When a cord on a motor-driven bobbin goes slack, this spring must reel it in, giving between 6 and 25 N mm over 666° of travel. It works between a shaft 7.98 mm across, with a keyway 3 mm wide and 1.8 mm deep, and a bobbin's round pocket, 17.7 mm across and 3.7 mm deep. The pocket's wall has a 2 mm round notch centred at a radius of 9.5 mm, with a mouth of 1.5 mm. The spring never carries the cord's working pull, goes in from the pocket's open face, and is needed forty times a year.

A long, thin strip gives a soft torque over nearly two turns in this pocket. I use spring steel 0.2 x 3.5 mm, wound soft, tighter than it will sit, and then hardened. In place it has ten turns. The strip is about 420 mm long, and its outer eye can turn in the notch like a hinge, which makes it 1.25 times softer than with a clamped end. So its rate is 206,000 × 3.5 × 0.2³ ÷ (1.25 × 12 × 420) = 0.92 N mm per radian.

Opened by 1,080° at the start of its travel it gives 17.3 N mm, and after 666° it still gives 6.6 N mm. Half of the springs, those in the heel bobbins, start 90° less opened and end at 5.2 N mm, which is 0.8 N mm too weak. Before the heel bobbins are made, their notch must move 90° against the way in which they reel in; their springs then start 1,080° opened too, and end at 6.6 N mm. Mean bending stress at the start is 6 × 17.3 ÷ (3.5 × 0.2²) = 740 MPa. The pull at the outer end bends some coils harder; I estimate 1,360 MPa there, against a yield near 1,500 MPa, so this needs a life test.

The ends need most care, because the pull draws the outer end inward and tips the inner one. The outer end is a rolled eye of 1.9 mm. It slides into the notch from the open face and can't leave through the 1.5 mm mouth. The inner end is a hook whose foot spans the 3 mm keyway with 0.05 mm of play, so it can't cock. The 3.5 mm width leaves 0.2 mm of side play in the pocket.

The part in build123d (millimetres):

```python
"""Spiral spring."""

import math
from build123d import *

KEYWAY_W = 3
NOTCH_R = 9.5
STRIP_T = 0.2
STRIP_W = 3.5
HALF_TURNS = 20
COIL_PITCH = 0.44
LAST_TURN = 38.9
HOOK_R, HOOK_LEG, HOOK_PLAY, CURL_D, CURL = 0.5, (2.35, 3.75), 0.05, 1.9, 290


def sin(degrees):
    return math.sin(math.radians(degrees))


def cos(degrees):
    return math.cos(math.radians(degrees))


def polar(radius, degrees):
    return Vector(radius * cos(degrees), radius * sin(degrees))


def walk(start, heading, moves, thick):
    """Follows the middle of a bent strip. A move is a straight length, or (degrees to the left, inside radius). Gives each move's start, middle and end as (point, heading)."""
    point, stations = Vector(start), []
    for move in moves:
        if isinstance(move, tuple):
            reach = math.copysign(move[1] + thick / 2, move[0])
            centre = point + polar(reach, heading + 90)
            run = [(centre + polar(reach, heading - 90 + move[0] * f), heading + move[0] * f) for f in (0, 0.5, 1)]
        else:
            run = [(point + polar(move * f, heading), heading) for f in (0, 0.5, 1)]
        stations.append(run)
        point, heading = run[-1]
    return stations


def strip(start, heading, moves, thick):
    """The edge-on section of a bent strip."""
    runs = walk(start, heading, moves, thick)
    edges, ends = [], []
    for side in (-90, 90):
        rails = [[p + polar(thick / 2, h + side) for p, h in run] for run in runs]
        edges += [Edge.make_three_point_arc(*rail) if isinstance(move, tuple) else Edge.make_line(rail[0], rail[2]) for move, rail in zip(moves, rails)]
        ends.append((rails[0][0], rails[-1][2]))
    face = Face(Wire(edges + [Edge.make_line(a, b) for a, b in zip(*ends)]))
    return face if face.normal_at().Z > 0 else -face


def spiral_moves():
    """Inner hook with its foot, a half turn out to the coils, which lie open toward the pocket's wall, and outer eye."""
    bend, flank = HOOK_R + STRIP_T / 2, (KEYWAY_W - HOOK_PLAY) / 2
    centre, last = Vector(HOOK_LEG[1], HOOK_R + STRIP_T - flank), NOTCH_R - (CURL_D - STRIP_T) / 2
    hook = [flank - centre.Y, (90, HOOK_R), HOOK_LEG[1] - HOOK_LEG[0] - bend, (90 + math.degrees(math.atan2(centre.Y, centre.X)), HOOK_R)]
    reach = [centre.length + bend, *[last - COIL_PITCH / 2 * k for k in range(HALF_TURNS - 1, -1, -1)]]
    coils = [(180, (a + b - STRIP_T) / 2) for a, b in zip(reach, reach[1:])] + [(LAST_TURN, last - STRIP_T / 2)]
    return (HOOK_LEG[0], flank), -90, [*hook, *coils, (-CURL, CURL_D / 2 - STRIP_T)], STRIP_T


with BuildPart() as spring:
    extrude(strip(*spiral_moves()), amount=STRIP_W / 2, both=True)

result = spring.part
```
